- Props up the offcut chute behind the blade of a sheet metal shear. Steel strips of up to 26 kg slide down it.
- Datum: distances run rearward from the cut line, heights up from the floor.
- The chute's underside falls at 55° from 210 mm back, 434 mm high, to 400 mm back, 163 mm high. It goes on at 30° to 600 mm back, 47 mm high, and there turns straight down to the floor. This last bend has an inner radius of 4 mm.
- The chute is thin steel sheet in two halves, which meet at mid-width. Five props stand 600 mm apart, the middle one under that joint.
- At mid-width a gearbox reaches 253 mm back.
- Dry workshop with dust and mill scale.
- 750 a year.

Five ribs share a strip's weight of 26 x 9.81 = 255 N, or 51 N each. Strength therefore decides little, and the outline is what matters: it has to stand on the floor and follow two slopes.

A flat profile laser cut from 2.66 mm DC01 does both without a fold. It welds readily to the thin chute and is coated together with it. The middle rib also ties the two halves, which are both welded to its top edge.

The rib starts 280 mm behind the cut line, 27 mm clear of the gearbox, where it is 334 mm high. From there it backs the lower part of the steep slope and the whole of the shallow one, and ends at the chute's rear wall.

All four outer corners are cut off by 8 mm. At the top rear this clears the chute's bend, which a sharp corner would foul. At the top front it removes a 35° point.

The model, in CadQuery:

```python
"""Chute rib. Stands on the floor and carries the chute where the offcuts land.

The origin lies on the floor at the rib's front edge, 280 behind the cut line; y runs rearward and z up."""

from math import radians, tan
import cadquery as cq

CHUTE_ANGLE = 30
CHUTE_END = 600
CHUTE_STEEP, CHUTE_KNEES = 55, (210, 400)  # the steep reach's slope, and where it begins and ends behind the cut line
CHUTE_RIB_Y = 280
CHUTE_RIB_T = 2.66
SEAT_BACK = -1
SEAT_Z = 556


def chute_z(y):
    """The height of the chute's underside."""
    steep = min(max(y, CHUTE_KNEES[0]), CHUTE_KNEES[1]) - CHUTE_KNEES[0]
    return SEAT_Z - (y - SEAT_BACK - steep) * tan(radians(CHUTE_ANGLE)) - steep * tan(radians(CHUTE_STEEP))


top = [(y - CHUTE_RIB_Y, chute_z(y)) for y in (CHUTE_END, CHUTE_KNEES[1], CHUTE_RIB_Y)]

result = (
    cq.Workplane("YZ")
    .polyline([(0, 0), (CHUTE_END - CHUTE_RIB_Y, 0), *top])
    .close()
    .extrude(CHUTE_RIB_T / 2, both=True)
    .edges("|X")
    .edges("<Y or >Y")
    .chamfer(8)
)
```
